Twelve of the small rollers that steer our ceiling vehicle along its rail turn on fixed studs. That makes 3,600 studs a year, so keep them simple.

The stud stands on a flat plate; take that face as z = 0. An M6 screw comes through the plate and enters the stud by 6 to 7.5 mm.

It carries one 6200 bearing (10 × 30 × 9 mm), whose inner ring is about 16 mm across at its face. The roller's hub turns with the outer ring and extends 2.5 mm past the bearing toward the plate. It must not rub there. Fitters change rollers by hand, without a press.

On some rollers a fixed roof lies at z 16.

Load: a blocked roller is pushed sideways with up to 390 N at the bearing's middle. Cleanroom air, no corrosion or flaking allowed.

A plain turned part from 16 mm bar does this job. Stainless 303 cuts freely, which counts at 3,600 a year, and needs no plating that could flake.

The collar is 3.5 mm thick. The hub reaches 2.5 mm behind the bearing, so 1 mm stays free over the plate. At 15 mm across, the collar touches only the inner ring.

The seat is 9.99 mm, a sliding fit. This ring stands still under its load, so it need not be pressed, and a fitter can pull the roller off by hand. An 8 mm groove right behind the bearing takes a retaining clip.

The stud ends at z 15, 1 mm under the roof. It is tapped M6 right through, which leaves no blind hole to trap chips. Only 1 mm of wall remains under the groove, but nothing beyond the bearing bends it. At the collar, 390 N × 4.5 mm on a 10 mm tube with a 6 mm bore gives 1,755 / 85 = 21 MPa.

The part in CadQuery (millimetres):

```python
"""Roller stud."""

import cadquery as cq

BEARING = {"626": (6, 19, 6), "F688": (8, 16, 5), "6001": (12, 28, 8), "6002": (15, 32, 9), "6004": (20, 42, 12), "6200": (10, 30, 9)}
CLIP_GROOVE, CLIP_WIDE = 8, 1.05
JOURNAL_SLIP = 0.01
STUD_COLLAR = 3.5


def stepped(start, *steps, lead=0.4):
    """A shaft along z from start, in steps (diameter, up to z), with a lead-in at both ends."""
    profile, z = [], start
    for diameter, end in steps:
        profile += [(diameter / 2, z), (diameter / 2, end)]
        z = end
    first, last = profile[0][0], profile[-1][0]
    points = [(0, start), (first - lead, start), (first, start + lead), *profile[1:-1], (last, z - lead), (last - lead, z), (0, z)]
    return cq.Workplane("XZ").polyline(points).close().revolve(360, (0, 0, 0), (0, 1, 0))


def stud():
    bore, _, width = BEARING["6200"]
    groove = STUD_COLLAR + width
    top = groove + 2.5
    shaft = stepped(0, (15, STUD_COLLAR), (bore - JOURNAL_SLIP, groove), (CLIP_GROOVE, groove + CLIP_WIDE), (bore - 0.1, top))
    return shaft.cut(cq.Workplane("XY").circle(6 / 2).extrude(top))


result = stud()
```
